This part joins a 450 kg palletizing robot to the floor, 400 a year in hosed-down halls, and carries 22 kN, 25 kN m of tilt and 12.2 kN m of torque. From the waist axis at floor level, eight M24 bolts stand at radius 400 mm, 37.5° and 52.5° each side of the length axis at front and rear, with 45 mm guide holes at 62.5°; 220 mm up, the waist reducer offers a 190 mm recess, three groups of four M16 screws, 9° apart at radius 166 mm, and a 12 mm dowel at 135 mm, in line with one group's middle. Eight lines of up to 18 mm pass from rear connectors through a dry room, which holds two boards of 100 × 130 and 100 × 90 mm and a battery of 80 × 40 × 38 mm, up through the centre, and a 55 mm stop pin swings 16° each way on a 25 mm cross pin 335 mm to the side and 70 mm up. A cable sleeve stands in the neck, 204 mm up, on a 110 mm pilot and four M6 screws on a 132 mm circle. Water can run down through it, so a rubber seal round the lines, on two M4 screws, shuts the room where they leave it. A 176 × 84 mm rubber collar on two M6 screws covers the stop pin's slot.

Ductile iron, sand cast, gives feet, neck, ribs and cable room in one stiff piece, and 400 a year pays for the pattern.

Only four feet touch the floor. They are milled in one plane, and the rest of the underside stays 8 mm clear, so a hump in the middle of the plate can't lift the casting. The tilt adds 25 kN m × 0.4 m / 0.64 m² = 16 kN to the worst floor bolt, which is little for an M24.

The main plate is 18 mm thick over ribbed pockets. The neck ends in a milled face with a 5 mm high spigot for the reducer's recess. A duct 170 mm wide leads from the rear room to the centre, so the lines can lie side by side. The room has 15 mm side walls, a lid seat on top and a leaning back for the connectors, both milled for gaskets.

The stop pin's slot is 101 × 59 mm, just enough for its swing. Its cross pin enters through the side wall, behind an M30 plug, and can be drawn without lifting the robot.

The model, in build123d:

```python
"""Base."""

import math
from collections import namedtuple
from functools import cache
from build123d import *

Eye = namedtuple("Eye", "x y r")  # in an outline: an arc about this point; a plain (x, y, r) is a corner rounded by r
Seat = namedtuple("Seat", "name x y d mouth floor lead on long wide", defaults=(1, Plane.XY, 0, 0))  # a milled bore or face
Drilling = namedtuple("Drilling", "at along d depth tap thread ream pitch sink", defaults=(0, 0, False, 0, 0))
Reducer = namedtuple("Reducer", "body length rim under over circle count screw output bore race cranks planet post bolt bolts dowel dowel_at")


def polar(radius, angle, centre=(0, 0)):
    return centre[0] + radius * math.cos(math.radians(angle)), centre[1] + radius * math.sin(math.radians(angle))


def circle_of(diameter, count, first=0.0, centre=(0, 0)):
    return [polar(diameter / 2, first + 360 * k / count, centre) for k in range(count)]


SIDES = (1, -1)  # either way from an axis
STOCK, DRAFT = 4, 2
COUNTERSINK = 0.5  # breaks the mouth of a hole that stays open in a flat face
SPIGOT_PLAY = 0.12
PITCH = {3: 0.5, 4: 0.7, 5: 0.8, 6: 1, 8: 1.25, 10: 1.5, 12: 1.75, 16: 2, 20: 2.5, 24: 3, 40: 1.5, 60: 2, 70: 2, 208: 3}
PORT_PITCH = {10: 1, 12: 1.5, 20: 1.5, 30: 1.5}  # ports for plugs, couplings and breathers: DIN 3852-1, ISO 9974-1
CLEAR = {3: 3.4, 4: 4.5, 5: 5.5, 6: 6.6, 8: 9, 10: 11, 12: 13.5, 16: 17.5, 20: 22, 24: 30}
DOWELS = {8: 20, 12: 30, 16: 40}  # diameter: length; each is pressed half way into one piece
ZERO_PIN = 8
WAIST_ZERO = (312, 0)
WAIST_GEAR = Reducer(body=480, length=125, rim=546, under=52, over=82, circle=514, count=24, screw=12, output=425, bore=120, race=25, cranks=135, planet=56,
                     post=(175, 15), bolt=16, bolts=((166, -13.5), (166, -4.5), (166, 4.5), (166, 13.5)), dowel=12, dowel_at=(135, 0))
OUTPUT_PILOT, WAIST_PILOT = 5, 190  # height of each reducer's pilot; the base's is a spigot that enters an H7 recess of the carrier
BASE_UNDER, BASE_TOP, FOOT_TOP, ZERO_PAD, NECK_TOP, BOX_TOP = 8, 92, 102, 126, 220, 215
BASE_HALF = [(400, 228, 110), (180, 402, 110), (-330, 396, 200), (-600, 352, 60)]
BASE_DOME = [(0, 60), (380, 60), (378, 88), (219, 138), (215, 176), (190, 184), (187, NECK_TOP + STOCK), (0, NECK_TOP + STOCK)]
BOX_ROWS = [(BASE_UNDER, -648, -335, 378), (BOX_TOP, -732, -425, 368)]  # z, rear, front, half width
BOX_WALL, BOX_CORNER, DUCT_WIDTH, DUCT_HUMP, BASE_WALL = 15, 60, 170, 156, 18
BOX_RAMP, RAMP_FOOT = [(-345, 60, 12), (345, 60, 12), (345, 88, 20), (180, 146, 200), (-180, 146, 200), (-345, 88, 20)], (-346, 0, 0)  # leads from the box's corners up to the duct
FOOT_CIRCLE, BOLT_ANGLES, GUIDE_ANGLE, GUIDE_HOLE = 400, (37.5, 52.5), 62.5, 45
LID_X = -574
LID_SIZE = (236, 640)
LID_SEAT = 208
LID_OPENING, PANEL_OPENING, OPENING_CORNER = (172, 584), (490, 90), 20
LID_REBATE = 3.4
GASKET_BAND = 13
LID_SCREWS = [(x, y) for x in (-108, 108) for y in (-285, -95, 95, 285)]
PANEL_SIZE = (560, 150)
PANEL_SEAT = 1
PANEL_SCREWS = [(x, y) for x in (-268, -134, 0, 134, 268) for y in (-66, 66)]
STOP_AT = (0, 335)
STOP_PIVOT = 70
STOP_BOSS = 146
STOP_D, STOP_DOWEL, STOP_SWING = 55, 25, 16
STOP_DOWEL_END = 285
STOP_PLUG = 30
STOP_WALL = 400
STOP_SLOT = (STOP_BOSS - STOP_PIVOT) * math.tan(math.radians(STOP_SWING)) + STOP_D / 2 / math.cos(math.radians(STOP_SWING)) + 0.3


def outline(points, inset=0.0):
    """The face inside corners and eyes, which are listed anticlockwise."""
    spots = [(Vector(p[0], p[1]), p.r if isinstance(p, Eye) else 0) for p in points]
    out = [(b - a).normalized().rotate(Axis.Z, -math.degrees(math.acos((ra - rb) / (b - a).length))) for (a, ra), (b, rb) in zip(spots, spots[1:] + spots[:1])]
    arcs = []
    for point, (centre, radius), before, after in zip(points, spots, out[-1:] + out, out):
        if not radius:
            radius = math.copysign(point[2], before.cross(after).Z)
            centre -= (before + after) * (radius / (1 + before.dot(after)))
        arcs.append(Edge.make_tangent_arc(centre + before * (radius - inset), before.rotate(Axis.Z, 90), centre + after * (radius - inset)))
    return Face(Wire([edge for arc, following in zip(arcs, arcs[1:] + arcs[:1]) for edge in (arc, Edge.make_line(arc @ 1, following @ 0))]))


def oblong(x0, x1, y0, y1, r):
    return [(x0, y0, r), (x1, y0, r), (x1, y1, r), (x0, y1, r)]


def centred(size, r, at=(0, 0)):
    return oblong(at[0] - size[0] / 2, at[0] + size[0] / 2, at[1] - size[1] / 2, at[1] + size[1] / 2, r)


def slab(points, z0, z1, edge=0.0, draft=DRAFT, on=Plane.XY):
    """An outline drawn from z0 to z1 with draft, its far edge rounded."""
    with BuildPart() as part:
        extrude(Pos(0, 0, z0) * outline(points), abs(z1 - z0), dir=(0, 0, 1), taper=draft)
        if edge:
            fillet(part.faces().sort_by(Axis.Z)[-1].edges(), edge)
    return on.location * (part.part if z1 > z0 else part.part.mirror(Plane.XY.offset(z0)))


def boss(at, radius, z0, z1, edge=0.0, draft=DRAFT, on=Plane.XY):
    """A round boss that grows from z0 to z1."""
    with BuildPart() as part:
        with Locations(Plane((*at[:2], z0), x_dir=(1, 0, 0), z_dir=(0, 0, z1 - z0))):
            Cone(radius, radius - abs(z1 - z0) * math.tan(math.radians(draft)), abs(z1 - z0), align=(Align.CENTER, Align.CENTER, Align.MIN))
        if edge:
            fillet(part.edges().filter_by(GeomType.CIRCLE).sort_by(SortBy.RADIUS)[0], edge)
    return on.location * part.part


def lathed(points, radius=0.0):
    """The solid of revolution of (r, z) points about Z; radius rounds the corners between its ends."""
    with BuildPart() as part:
        with BuildSketch(Plane.XZ) as section:
            Polygon(*points, align=None)
            if radius:
                low, high = min(z for _, z in points), max(z for _, z in points)
                fillet([v for v in section.vertices() if v.X > 0 and low + 0.01 < v.Y < high - 0.01], radius)
        revolve(axis=Axis.Z)
    return part.part


def tube(bore, d, z0, z1):
    return lathed([(bore / 2, z0), (d / 2, z0), (d / 2, z1), (bore / 2, z1)])


def blend(part, radius):
    """Rounds the seam that the last feature has made."""
    fillet(part.edges(Select.NEW), radius)


def faced(name, at, d, z, side=1, on=Plane.XY, long=0, wide=0, stock=STOCK):
    """A face at z that is milled from that side."""
    return Seat(name, *at[:2], d, z + side * (stock + 1), z, 0, on, long, wide)


def tapped(size, thread, points, z, side=1, on=Plane.XY, depth=None, port=False):
    """Tapped holes in a face at z that looks toward side; a port has the fine pitch."""
    pitch = (PORT_PITCH if port else PITCH)[size]
    return [Drilling(on.from_local_coords((x, y, z)), on.z_dir * -side, round(size - pitch + 0.01, 1), depth or thread + 3 * pitch, size, thread, pitch=pitch) for x, y in points]


def drilled(d, depth, points, z, side=1, on=Plane.XY, ream=False):
    return [Drilling(on.from_local_coords((x, y, z)), on.z_dir * -side, d, depth, ream=ream) for x, y in points]


def countersunk(holes):
    return [hole._replace(sink=(hole.tap or hole.d) + 2 * COUNTERSINK) for hole in holes]


def seat_room(seat):
    """What the cutter takes out, with the lead-in chamfer at the mouth."""
    r, depth = seat.d / 2, abs(seat.mouth - seat.floor)
    if seat.long or seat.wide:
        room = slab(oblong(-seat.long / 2, seat.long / 2, -seat.wide / 2, seat.wide / 2, r), 0, depth, draft=0)
    else:
        room = lathed([(0, 0), (r, 0), *([(r, depth - seat.lead)] if seat.lead else []), (r + seat.lead, depth), (0, depth)])
    return seat.on.location * Plane((seat.x, seat.y, seat.floor), x_dir=(1, 0, 0), z_dir=(0, 0, seat.mouth - seat.floor)).location * room


def hole_room(hole):
    """A drilled hole with its point; a thread is plain, at its major diameter."""
    r = hole.d / 2
    wall = [(hole.tap / 2, -1), (hole.tap / 2, hole.thread), (r, hole.thread)] if hole.tap else [(r, -1)]
    if hole.sink:
        wall[:1] = [(hole.sink / 2 + 1, -1), (hole.sink / 2 - COUNTERSINK, COUNTERSINK)]
    return Plane(hole.at, z_dir=hole.along).location * lathed([(0, -1), *wall, (r, hole.depth), (0, hole.depth + 0.6 * r)])


def machine(seats=(), holes=()):
    """Cuts seats and holes in the part that is being built."""
    for rooms in ([seat_room(seat) for seat in seats], [hole_room(hole) for hole in holes]):
        if rooms:
            add(rooms, mode=Mode.SUBTRACT, clean=False)


def radial(at, z, angle):
    """A plane at height z whose Z points away from the upright axis through at."""
    return Plane((*at, z), x_dir=(0, 0, 1), z_dir=(*polar(1, angle), 0))


def thirds(bolts):
    """A reducer's output bolts: the same group on each of the carrier's three posts."""
    return [polar(r, post + a) for post in (0, 120, 240) for r, a in bolts]


def dowel_holes(d, points, z, side=1, on=Plane.XY, play=0.0):
    return drilled(d + play, DOWELS[d] / 2 + 2, points, z, side, on, ream=True)


def grown(size, by):
    return size[0] + 2 * by, size[1] + 2 * by


def gasket_bed(at, opening, mouth, floor):
    """The step round an opening in which its foam gasket lies."""
    return Seat("gasket bed", *at, 2 * (OPENING_CORNER + GASKET_BAND + 1), mouth, floor, 0, Plane.XY, *grown(opening, GASKET_BAND + 1))


FLOOR_BOLTS = [polar(FOOT_CIRCLE, end + way * a) for end in (0, 180) for way in SIDES for a in BOLT_ANGLES]
GUIDE_HOLES = [polar(FOOT_CIRCLE, end + way * GUIDE_ANGLE) for end in (0, 180) for way in SIDES]
FEET = [(end + way * 50) for end in (0, 180) for way in SIDES]
BOX_FOOT, BOX_HEAD = (Vector(rear, 0, z) for z, rear, _, _ in BOX_ROWS)
PANEL = Plane((BOX_FOOT + BOX_HEAD) / 2, x_dir=(0, -1, 0), z_dir=Vector(0, -1, 0).cross(BOX_HEAD - BOX_FOOT))  # the box's leaning back
FAR_WALL = Plane(origin=(0, 0, 0), x_dir=(-1, 0, 0), z_dir=(0, 1, 0))
SLEEVE_SEAT, SLEEVE_PILOT, SLEEVE_SCREWS = NECK_TOP - 16, 110, circle_of(132, 4, 45)
WAIST_DRAIN = radial((0, 0), NECK_TOP - 10, 70).offset(188)
STOP_SCREWS = [(-72, 0), (72, 0)]
DRIVER_WAY = polar(WAIST_GEAR.circle / 2, 135)  # on the stand the waist is turned to bring each case screw over this hole, for a straight driver from below
BOX_FLOOR = 24
BOARDS = {"Measurement board": ((-560, -215), (100, 130)), "Brake board": ((-560, 235), (100, 90))}  # place and size
BATTERY_AT, EARTH_AT, UNIT_SCREWS, DUCT_MOUTH, DUCT_ROOF = (-560, -118), (-574, 140), [(-50, 0), (50, 0)], -470, BASE_TOP - 14
EARTH_PAD, EARTH_STUDS = 36, circle_of(22, 2, 90, EARTH_AT)
SEAL_SCREWS = [(DUCT_MOUTH - 27, s * 66) for s in SIDES]


def board_screws(name, centre=(0, 0)):
    long, wide = BOARDS[name][1]
    return [(centre[0] + i * (long / 2 - 6), centre[1] + j * (wide / 2 - 6)) for i in SIDES for j in SIDES]


BOX_SCREWS = [*[at for name, (centre, _) in BOARDS.items() for at in board_screws(name, centre)], *[(BATTERY_AT[0] + x, BATTERY_AT[1] + y) for x, y in UNIT_SCREWS], *SEAL_SCREWS]
BASE_SEATS = [
    *[faced("foot", polar(FOOT_CIRCLE - 20, a), 290, 0, -1) for a in FEET],
    faced("spigot top", (0, 0), WAIST_PILOT + 12, NECK_TOP + OUTPUT_PILOT),
    Seat("sleeve seat", 0, 0, 152, NECK_TOP + OUTPUT_PILOT, SLEEVE_SEAT),
    Seat("sleeve pilot H8", 0, 0, SLEEVE_PILOT, SLEEVE_SEAT, SLEEVE_SEAT - 13, 1.5),
    *[faced("bolt seat", at, 50, FOOT_TOP, stock=12) for at in FLOOR_BOLTS],
    faced("stop boss", STOP_AT, 24, STOP_BOSS, long=200, wide=104),
    faced("lid seat", (LID_X, 0), 42, LID_SEAT, long=LID_SIZE[0] + 2, wide=LID_SIZE[1] + 2, stock=BOX_TOP - LID_SEAT),
    gasket_bed((LID_X, 0), LID_OPENING, LID_SEAT, LID_SEAT - LID_REBATE),
]
NECK_FACE, EARTH_FACE = Seat("reducer face and spigot", 0, 0, 384, NECK_TOP + OUTPUT_PILOT + 0.5, NECK_TOP, 0), faced("earth pad", EARTH_AT, 50, EARTH_PAD, stock=2)
PANEL_SEATS = [faced("panel seat", (0, 0), 24, PANEL_SEAT, 1, PANEL, *grown(PANEL_SIZE, 8))]
BASE_HOLES = [
    *drilled(CLEAR[24], FOOT_TOP + 1, FLOOR_BOLTS, FOOT_TOP),
    *countersunk(drilled(GUIDE_HOLE, FOOT_TOP + 3, GUIDE_HOLES, FOOT_TOP + 2)),
    *tapped(WAIST_GEAR.bolt, 30, thirds(WAIST_GEAR.bolts), NECK_TOP),
    *dowel_holes(WAIST_GEAR.dowel, [WAIST_GEAR.dowel_at], NECK_TOP),
    *drilled(25, 40, [DRIVER_WAY], 132),
    *drilled(ZERO_PIN, 16, [WAIST_ZERO], ZERO_PAD, ream=True),
    *drilled(12, BOX_FLOOR - BASE_UNDER + 1, [(100, 0)], BASE_UNDER, -1),  # drains what runs down the cable sleeve
    *tapped(6, 12, SLEEVE_SCREWS, SLEEVE_SEAT),
    *tapped(4, 9, BOX_SCREWS, BOX_FLOOR),
    *tapped(6, 14, EARTH_STUDS, EARTH_PAD),
    *tapped(10, 13, [(0, 0)], 0, on=WAIST_DRAIN, depth=114, port=True),
    *tapped(6, 16, [(LID_X + x, y) for x, y in LID_SCREWS], LID_SEAT),
    *drilled(8.5, 48, [(-295, 90), (295, 90)], 0, on=PANEL),  # these empty the lid's recess
    *tapped(6, 14, PANEL_SCREWS, PANEL_SEAT, on=PANEL),
    *tapped(6, 14, [(STOP_AT[0] + x, STOP_AT[1] + y) for x, y in STOP_SCREWS], STOP_BOSS),
    *drilled(STOP_DOWEL, STOP_WALL - STOP_DOWEL_END + 1, [(0, STOP_PIVOT)], STOP_WALL, on=FAR_WALL, ream=True),
    *tapped(STOP_PLUG, 17, [(0, STOP_PIVOT)], STOP_WALL, on=FAR_WALL, depth=19.5, port=True),
    *tapped(16, 30, [(-20, 56)], 399, on=Plane.XZ),
    *tapped(6, 7, [(-590, 80)], 375, on=Plane.XZ), *tapped(6, 7, [(-518, 135)], 372, on=Plane.XZ),  # earth points
    *drilled(8, 10, [(0, 22)], 400, on=Plane.XZ), *drilled(8, 10, [(0, 22)], 410, on=Plane.YZ),  # these mark the base's axes
]


def cable_box(wall, z0, z1, edge):
    """The box with its leaning back and front, or the room inside its walls."""
    (low, rear, front, half), (high, top_rear, top_front, top_half) = BOX_ROWS
    at = lambda a, b, z: a + (b - a) * (z - low) / (high - low)
    with BuildPart() as part:
        with BuildSketch(Plane.XZ):
            Polygon((at(rear, top_rear, z0) + 1.6 * wall, z0), (at(front, top_front, z0) - wall, z0), (at(front, top_front, z1) - wall, z1), (at(rear, top_rear, z1) + 1.6 * wall, z1), align=None)
        extrude(amount=half, both=True)
        with BuildSketch(Plane.YZ):
            Polygon((wall - half, low), (half - wall, low), (top_half - wall, high), (wall - top_half, high), align=None)
        extrude(amount=top_rear, mode=Mode.INTERSECT)
        fillet([e for e in part.edges() if z0 + 1 < e.center().Z < z1 - 1], BOX_CORNER - wall)
        fillet(part.faces().filter_by(Plane.XY).sort_by(Axis.Z)[0 if wall else 1:].edges(), edge)
    return part.part


BASE_PLAN = [(412, 0, 1500), *BASE_HALF, *[(x, -y, r) for x, y, r in BASE_HALF[::-1]]]


@cache
def base_body():
    with BuildPart() as part:
        add(slab(BASE_PLAN, BASE_UNDER, BASE_TOP, 14))
        add(lathed(BASE_DOME, 12))
        blend(part, 14)
        pad = slab([(346, -110, 30), (417, -117, 30), (434, 0, 400), (417, 117, 30), (346, 110, 30)], BASE_UNDER, FOOT_TOP + 2, 8, 3)
        foot = slab(oblong(362, 420, -118, 118, 26), BASE_UNDER, -STOCK)
        add([Rot(0, 0, angle) * shape for angle in FEET for shape in (pad, foot)])
        blend(part, 4)
        add([Pos(STOP_AT) * slab(oblong(-96, 96, -48, 46, 20), 80, STOP_BOSS + STOCK), slab(oblong(180, 345, -60, 60, 24), 80, ZERO_PAD, 10, 12)])  # for the stop pin and the zero mark
        blend(part, 4)
        add(cable_box(0, BASE_UNDER, BOX_TOP, 16))
        blend(part, 14)
        add(slab(oblong(-460, -120, -104, 104, 30), 80, DUCT_HUMP, 12, 10))
        add(Pos(RAMP_FOOT) * Rot(0, -5, 0) * slab(BOX_RAMP, -70, 0, 10, 0, Plane.YZ))
        add(slab(centred(grown(PANEL_SIZE, 3), 13), -5, PANEL_SEAT + STOCK, on=PANEL))
        add(boss((0, 0), WAIST_PILOT / 2 + STOCK, NECK_TOP, NECK_TOP + OUTPUT_PILOT + STOCK))
    return part.part


@cache
def base_rooms():
    """The cable box with its duct to the waist, the stop pin's slot, and the pockets between the ribs underneath"""
    with BuildPart() as duct:
        add(cable_box(BOX_WALL, BOX_FLOOR, LID_SEAT - 24, 8))
        add(slab(oblong(DUCT_MOUTH, -320, -DUCT_WIDTH / 2 - BOX_WALL, DUCT_WIDTH / 2 + BOX_WALL, 6), BASE_UNDER, BASE_TOP, 3), mode=Mode.SUBTRACT)
        add(boss(EARTH_AT, 23, BOX_FLOOR - 1, EARTH_PAD + 2, draft=5), mode=Mode.SUBTRACT)
        add([slab(oblong(DUCT_MOUTH - 40, 0, -DUCT_WIDTH / 2, DUCT_WIDTH / 2, 20), BOX_FLOOR, DUCT_ROOF, 10),
             slab(oblong(-368, 0, -78, 78, 20), 60, DUCT_HUMP - 16, 10), lathed([(0, BOX_FLOOR), (156, BOX_FLOOR), (152, 168), (52, 180), (50, NECK_TOP + 40), (0, NECK_TOP + 40)], 20),
             slab(centred(LID_OPENING, OPENING_CORNER, (LID_X, 0)), 170, BOX_TOP + 20, draft=0), slab(centred(PANEL_OPENING, OPENING_CORNER), -40, 20, draft=0, on=PANEL)])
    roof = lathed([(0, -20), (520, -20), (520, BASE_TOP - BASE_WALL), (360, BASE_TOP - BASE_WALL), (210, 122), (0, 122)])
    pockets = [[(172, -32, 14), (376, -146, 20), (376, 146, 20), (172, 32, 14)], [(-45, -168, 14), (-112, -376, 20), (112, -376, 20), (45, -168, 14)],
               [(45, 168, 14), (81, 268, 20), (-81, 268, 20), (-45, 168, 14)]]
    corners = [[(168, 52, 14), (363, 162, 20), (132, 358, 20), (63, 163, 14), (134, 122, 150)],
               [(-68, 160, 14), (-132, 356, 20), (-332, 188, 20), (-332, 103, 20), (-143, 103, 14)], [(-336, 272, 14), (-208, 379, 14), (-336, 377, 14)]]
    pockets += [oblong(x - 22, x + 22, 294, 378, 12) for x in (-90, 90)]
    pockets += [*corners, *[[(x, -y, r) for x, y, r in points[::-1]] for points in corners]]
    return [duct.part, Pos(STOP_AT) * slab(oblong(-STOP_SLOT, STOP_SLOT, -STOP_D / 2 - 2, STOP_D / 2 + 2, 8), STOP_PIVOT - 42, STOP_BOSS + 30, draft=0), *[slab(points, -20, 130, draft=1) & roof for points in pockets]]


@cache
def make_base():
    with BuildPart() as part:
        add(base_body())
        add(base_rooms(), mode=Mode.SUBTRACT)
        add(tube(WAIST_PILOT - SPIGOT_PLAY, NECK_FACE.d, NECK_FACE.floor, NECK_FACE.mouth), mode=Mode.SUBTRACT)
        machine([*BASE_SEATS, *PANEL_SEATS, EARTH_FACE], BASE_HOLES)
    return part.part


result = make_base()
```
